- Ends the swing of a robot's main arm: it moves with the arm and meets a fixed lug at either end.
- It stands 122 mm from the joint's axis, in a blind bore of the aluminium arm, 20 mm across and 45.5 mm deep.
- Measured out from the bore's mouth, the lugs lie from 5.5 to 64.5 mm.
- A polyurethane sleeve, 20 mm bore and 22 mm long, goes over the free part and takes the first blow.
- A fixed ear with a reamed 6 mm hole passes in front of the pin, 28.5 mm from the mouth. With the arm upright, a gauge pin through it must locate in the stop, to zero the axis.
- The drive can push with 1,250 N m; an overrun at speed adds a shock.
- Yearly need: 400.

At 122 mm the drive pushes with 1,250 / 0.122 = 10.2 kN once the sleeve is flat. I make the pin 70 mm long, so 24.5 mm stands out: enough for the sleeve, and 4 mm short of the ear. The lug then bears from 5.5 to 24.5 mm, about 15 mm from the mouth on average. The bending stress is 10,200 × 15 / 780 ≈ 195 MPa.

Plain mild steel would have little left for a shock, so I take 42CrMo4. How hard a real overrun hits is still to be tested.

The pin is turned to 19.96 mm and glued in with retaining compound. A press fit would strain the cast arm round the bore, and the glue only has to keep the pin from creeping out. Both ends have 1 mm chamfers. A reamed 6 mm hole, 8 mm deep in the free end, takes the gauge pin.

CAD program (FreeCAD, mm):

```python
"""Stop pin. z = 0 is its end on the bore's floor; the bore's mouth lies at z = 45.5, and the free end at z = 70."""

import FreeCAD as App
import Part
from FreeCAD import Vector

FIT = 0.04  # comes off a spigot that centres in a bore
ZERO_PIN = 6
ZERO_DEPTH = 8

STOP_D = 20
STOP_LENGTH = 70

pin = Part.makeCylinder((STOP_D - FIT) / 2, STOP_LENGTH)
pin = pin.makeChamfer(1, [e for e in pin.Edges if isinstance(e.Curve, Part.Circle)])
zero_hole = Part.makeCylinder(ZERO_PIN / 2, ZERO_DEPTH, Vector(0, 0, STOP_LENGTH - ZERO_DEPTH))

result = pin.cut(zero_hole)
Part.show(result)
```
